Two upright cheeks, 20 mm apart, join a drone's arm tube, motor and landing foot. Design one that serves on both sides.

Coordinates (x, z): outward from the motor's axis, up from the ground, in mm.
- Tube: 20 mm square, centred at z = 57, ending at x = -32; M3 bolt at (-38, 57).
- Cross standoffs, M3: x = -65 and -35, at z = 44 and 70.
- Motor plate: 2 mm thick, radius 26.5 about the motor's axis, resting on the cheek at z = 61. The cheek must keep it from turning (1.1 N m).
- A spring bar presses up under the cheek at x = 0, and needs an edge 16.2 mm below the plate.
- Foot: tabs 8 x 3.8 at (33, 56) and (34, 35); M3 bolts at (36, 74.5) and (36, 25).
- Keep out: motor, radius 24, above z = 70; propeller above z = 100.
- Landing: 225 N up at x = 40.5.
- 32,000 a year, outdoors.

All the interfaces lie in one plane, so the cheek is a flat blank, the same for left and right. At 32,000 a year it is stamped from 2 mm sheet: holes pierced at one station, outline blanked at the next.

The neck under the motor decides the alloy. Its 16.2 mm height is fixed by plate and spring bar. A 14 mm tab rises from it into the motor plate, with a 1 mm radius relief at each end so that the plate lies flat. At the inner relief 15.2 mm of height is left, and the landing gives 225 x 48.5 = 10.9 N m: 142 MPa nominal, about 355 at the notch. 7075-T6 yields near 500; 6061 would give way there.

The tab is 1.8 mm high, so it stays below the plate's top. The foot's slots have 0.3 mm of play. Beyond the motor the cheek rises to z = 82 to reach the upper foot bolt, more than 5 mm clear of the motor. A slot beside the tube saves weight.

The model, in build123d:

```python
"""Arm cheek. Flat; x counts from the motor's axis, y from the floor."""

import math
from build123d import *

MOTOR_R = 300
ARM_Z = 57
PLATE_T = 2
CHEEK_T = 2
M3_CLEAR = 3.4
TAB_PLAY = 0.2
RELIEF_R = 1  # at the root of a tab
STANDOFF_D = 6
TUBE = 20
LOCK_BOLT_R = 262
CROSS_RS, CROSS_RISE = (235, 265), (TUBE + STANDOFF_D) / 2
CROSS_POSTS = [(r, ARM_Z + s * CROSS_RISE) for r in CROSS_RS for s in (-1, 1)]
JAW_FROM, JAW_TO, JAW_HALF, JAW_WAIST = 229, 271, 17.5, 16.5
MOTOR_Z = 63
SEAT_Z = MOTOR_Z - PLATE_T  # the motor plate lies here
SPACER_L = 16
CLAMP_NIP = 0.2
NECK_Z, NECK_R = SEAT_Z - SPACER_L - CLAMP_NIP, 291
TAB_L = 14
WINDOW_R, WINDOW_L, WINDOW_H = 248, 15, 9
HORN_R, LEG_R, HORN_Z, LEG_Z = 328, 344, 82, 19
LEG_INNER = [(327, LEG_Z), (321, 37), (316, NECK_Z)]
FOOT_BOLTS = [(336, 74.5), (336, 25)]
FOOT_TABS, FOOT_TAB_L, FOOT_TAB_H = [(333, 56), (334, 35)], 8, 3.8
HORN_BREAK_Z = 73


def near(vertices, points, reach=0.5):
    return [v for v in vertices if any(math.hypot(v.X - x, v.Y - y) < reach for x, y in points)]


def rounded(corners):
    """A face from corners (x, y, radius)."""
    with BuildSketch(mode=Mode.PRIVATE) as sketch:
        Polygon(*[c[:2] for c in corners], align=None)
        for radius in sorted({c[2] for c in corners if c[2]}):
            fillet(near(sketch.vertices(), [c[:2] for c in corners if c[2] == radius], 0.01), radius)
    return sketch.sketch_local


top, low, waist = ARM_Z + JAW_HALF, ARM_Z - JAW_HALF, JAW_HALF - JAW_WAIST
a, b = CROSS_RS[0] + 5, CROSS_RS[1] - 5
outline = [(JAW_FROM, low, 4), (a, low, 5), (a + 4, low + waist, 5), (b - 4, low + waist, 5), (b, low, 5), (JAW_TO + 1, low, 10), (NECK_R, NECK_Z, 10),
           (*LEG_INNER[2], 4), (*LEG_INNER[1], 10), (*LEG_INNER[0], 4), (LEG_R, LEG_Z, 5), (LEG_R, HORN_BREAK_Z, 10), (LEG_R - 6, HORN_Z, 4), (HORN_R, HORN_Z, 3), (HORN_R, SEAT_Z, 1.2),
           (JAW_TO, SEAT_Z, 4), (JAW_TO, top, 4), (b, top, 5), (b - 4, top - waist, 5), (a + 4, top - waist, 5), (a, top, 5), (JAW_FROM, top, 4)]
with BuildPart() as cheek:
    with BuildSketch():
        add(rounded([(r - MOTOR_R, z, f) for r, z, f in outline]))
        with Locations((0, SEAT_Z)):
            Rectangle(TAB_L, PLATE_T - TAB_PLAY, align=(Align.CENTER, Align.MIN))
            with GridLocations(TAB_L + 2 * RELIEF_R, 0, 2, 1):
                Circle(RELIEF_R, mode=Mode.SUBTRACT)
        with Locations((WINDOW_R - MOTOR_R, ARM_Z)):
            SlotOverall(WINDOW_L, WINDOW_H, mode=Mode.SUBTRACT)
        with Locations([(r - MOTOR_R, z) for r, z in FOOT_TABS]):
            RectangleRounded(FOOT_TAB_L + 0.3, FOOT_TAB_H + 0.3, 1.3, mode=Mode.SUBTRACT)
    extrude(amount=CHEEK_T)
    with Locations([(r - MOTOR_R, z) for r, z in CROSS_POSTS + FOOT_BOLTS + [(LOCK_BOLT_R, ARM_Z)]]):
        Hole(M3_CLEAR / 2)

result = cheek.part
```
